A gearmotor is bolted to an upright steel plate and slides on it to tension a drive chain. Two M12 screws, 300 mm apart, push on the edge of its flange and hold it there. Design the block that each screw works in.

From the plate's face: the flange's edge is 30 mm thick and stands directly on the plate. At first setting it is 20 mm from the block, and it must be pushed 12 mm further away as the chain wears. The screw is 65 mm long under its head and is locked by a nut 10.8 mm high behind the block. Another housing begins 55 mm to one side of the screw's axis.

The chain pulls 14.4 kN, 71 mm off the middle between the screws, so one block may see 10.6 kN. Twelve a year.

The screw's length limits the block: 65 − 20 − 10.8 − 12 leaves 22 mm. I make it 20 mm thick, which still gives the M12 thread 1.7 diameters.

The block is 60 mm wide and 46 mm high, with the thread in its centre. The screw then pushes 23 mm above the plate, squarely on the 30 mm flange edge. The next housing stays 25 mm away.

The push also tries to tip the block off the plate: 10.6 kN × 23 mm = 244 N m. After the 5 mm corner radii, the foot is 50 × 20 mm, so bending there is 244,000 / 3,333 = 73 MPa. S235 carries that and welds without trouble.

It is cut from plate, drilled and tapped, and only then welded on. Afterwards the thread lies 23 mm above a plate that runs on more than 100 mm behind the block, so a drilling machine's head or a tap wrench has no room there. A screw in the thread during welding keeps spatter out and shows that it points squarely at the flange's edge.

The model, in FreeCAD:

```python
"""Jack block, lying flat: the thread runs along z, and the face at y = -23 is the foot that is welded to the gearmotor's plate."""

import FreeCAD as App
import Part
from FreeCAD import Vector

PLATE_R = 5
JACK_BLOCK = (60, 46, 20)


def holes(piece, points, d):
    box = piece.BoundBox
    for x, y in points:
        drill = Part.makeCylinder(d / 2, box.ZLength + 2, Vector(x, y, box.ZMin - 1))
        piece = piece.cut(drill)
    return piece


def slab(size, radius):
    block = Part.makeBox(size[0], size[1], size[2], Vector(-size[0] / 2, -size[1] / 2, 0))
    corners = [e for e in block.Edges if e.BoundBox.ZLength > size[2] / 2]
    return block.makeFillet(radius, corners)


def flat(size, *patterns):
    """A rectangular plate on z = 0; each pattern is (points, diameter)."""
    piece = slab(size, PLATE_R)
    for points, d in patterns:
        piece = holes(piece, points, d)
    return piece


result = flat(JACK_BLOCK, ([(0, 0)], 12))
Part.show(result)
```
